Between a robot's cast upper arm and its plastic cover runs a flat seam that has to keep out dust and splashed water; this part seals it. In the seam's plane the shoulder axis is at (0, 0) and the elbow axis at (50, 400) mm. The outline has a radius of about 60 mm at the shoulder and 56 mm at the elbow, and is about 97 mm wide between. The cover's rim is 2.5 mm wide. Stops 5.8 mm across hold the cover 1 mm off the arm at (0, −52.8), (−44.5, 75), (−40.9, 190), (−30.7, 313.9) and (9.7, 426). A screw runs through each stop, and round it the cover has a boss 11.6 mm across that presses on the seal. Hexagonal posts, 5.5 mm across flats, pass at (28, 95) and (41, 315.2). The cover comes off for service. We need 800 a year.

Plastic and casting won't match perfectly over half a metre, so the seal has to be soft. Closed-cell foam sheet of 1.5 mm, squeezed to the 1 mm that the stops allow, gives a third of its thickness. A steel-rule die cuts the whole outline in one stroke.

The band is 4 mm wide and starts 0.3 mm inside the outline, so it doesn't show. It reaches 1.8 mm past the cover's rim, which allows for a cover that sits slightly off.

Round each stop is a 6 mm hole with 3.1 mm of foam about it, so that water can't pass along the screw. Wider lugs reach in to the two posts, with 6.6 mm holes that clear the hexagon's corners. Fillets of 1.5 mm where the lugs meet the band keep the foam from tearing there.

CAD program (build123d, mm):

```python
"""Arm gasket."""

import functools
import math
from build123d import *

ARM_LENGTH = 400  # from the shoulder axis to the elbow axis, in z
ELBOW_OFFSET = 50
ARM_SEAM = -106  # y of the seam between the upper arm and its cover
ARM_ROWS = ((-50, 0, 60.3, -162, -60), (10, 0, 60.3, -162, -60), (100, 0, 48.5, -154, -61), (200, 0, 48.5, -150, -63), (300, 0, 47, -151, -64), (400, 0, 56, -161, -64), (460, 0, 56, -161, -64))
ARM_STRAIGHT = 230
ARM_ARC_R = ((ARM_LENGTH - ARM_STRAIGHT) ** 2 + ELBOW_OFFSET**2) / (2 * ELBOW_OFFSET)
ARM_SPINE = ARM_STRAIGHT + ARM_ARC_R * math.asin((ARM_LENGTH - ARM_STRAIGHT) / ARM_ARC_R)


def rounded_max(a, b, size):
    return max(a, b) + max(size - abs(a - b), 0) ** 3 / (6 * size**2)


@functools.cache
def row_at(rows, z):
    """The upper arm's sizes at the distance z along its spine."""
    size = min(b[0] - a[0] for a, b in zip(rows, rows[1:]))
    rates = [[(v - u) / (b[0] - a[0]) for u, v in zip(a, b)] for a, b in zip(rows, rows[1:])]
    turns = [rounded_max(z - row[0], 0, size) for row in rows[1:-1]]
    return [rows[0][i] + rates[0][i] * (z - rows[0][0]) + sum((q[i] - p[i]) * t for p, q, t in zip(rates, rates[1:], turns)) for i in range(1, 5)]


def arm_point(along, aside=0):
    """x and z of a point beside the upper arm's spine."""
    turn = max(along - ARM_STRAIGHT, 0) / ARM_ARC_R
    return ARM_ARC_R - (ARM_ARC_R - aside) * math.cos(turn), min(along, ARM_STRAIGHT) + (ARM_ARC_R - aside) * math.sin(turn)


GASKET = 1.5  # closed-cell foam
STOP_R = 2.9  # the flange of the brass sleeve round each cover screw passes the gasket and lands on metal
GASKET_WEB = 3.2
ARM_SCREW_INSET = 7.5
ARM_SCREWS = [(0, ARM_SCREW_INSET - row_at(ARM_ROWS, -50)[1]), *(arm_point(s, ARM_SCREW_INSET - row_at(ARM_ROWS, s)[1]) for s in (75, 190, 305, ARM_SPINE))]
ARM_TIES, TIE_ASIDE = (95, 325), 28  # two screws from the back hold the cover's inner edge by standoffs
TIE_STOP_R = 3.2


def arm_rim(inset):
    """The upper arm's outline on its seam, as x and z."""
    half = lambda s: row_at(ARM_ROWS, s)[1] - inset
    side = [ARM_SPINE * k / 24 for k in range(25)]
    end_turn = (ARM_SPINE - ARM_STRAIGHT) / ARM_ARC_R
    turns = [math.pi * k / 12 for k in range(1, 12)]
    elbow = [(ELBOW_OFFSET + (r := half(ARM_SPINE + 50 * math.sin(t))) * math.cos(t - end_turn), ARM_LENGTH + r * math.sin(t - end_turn)) for t in turns]
    shoulder = [(-(r := half(-55 * math.sin(t))) * math.cos(t), -r * math.sin(t)) for t in turns]
    return [*(arm_point(s, half(s)) for s in side), *elbow, *(arm_point(s, -half(s)) for s in side[::-1]), *shoulder]


ties = [arm_point(s, TIE_ASIDE) for s in ARM_TIES]
with BuildSketch() as opening:
    with BuildLine():
        Spline(*arm_rim(4.3), periodic=True)
    make_face()
    with Locations(*ARM_SCREWS):
        Circle(STOP_R + GASKET_WEB, mode=Mode.SUBTRACT)
    for s, tie in zip(ARM_TIES, ties):
        SlotCenterPoint(arm_point(s, TIE_ASIDE + 15), tie, 2 * (TIE_STOP_R + GASKET_WEB), mode=Mode.SUBTRACT)
    on_rim, on_lugs = ({v for e in opening.edges().filter_by(GeomType.BSPLINE, reverse) for v in e.vertices()} for reverse in (False, True))
    fillet(on_rim & on_lugs, 1.5)
with BuildPart() as gasket:
    with BuildSketch(Plane.XZ.offset(-ARM_SEAM)):
        with BuildLine():
            Spline(*arm_rim(0.3), periodic=True)
        make_face()
        add(opening.sketch, mode=Mode.SUBTRACT)
        for spots, r in ((ARM_SCREWS, STOP_R), (ties, TIE_STOP_R)):
            with Locations(*spots):
                Circle(r + 0.1, mode=Mode.SUBTRACT)
    extrude(amount=GASKET)

result = gasket.part
```
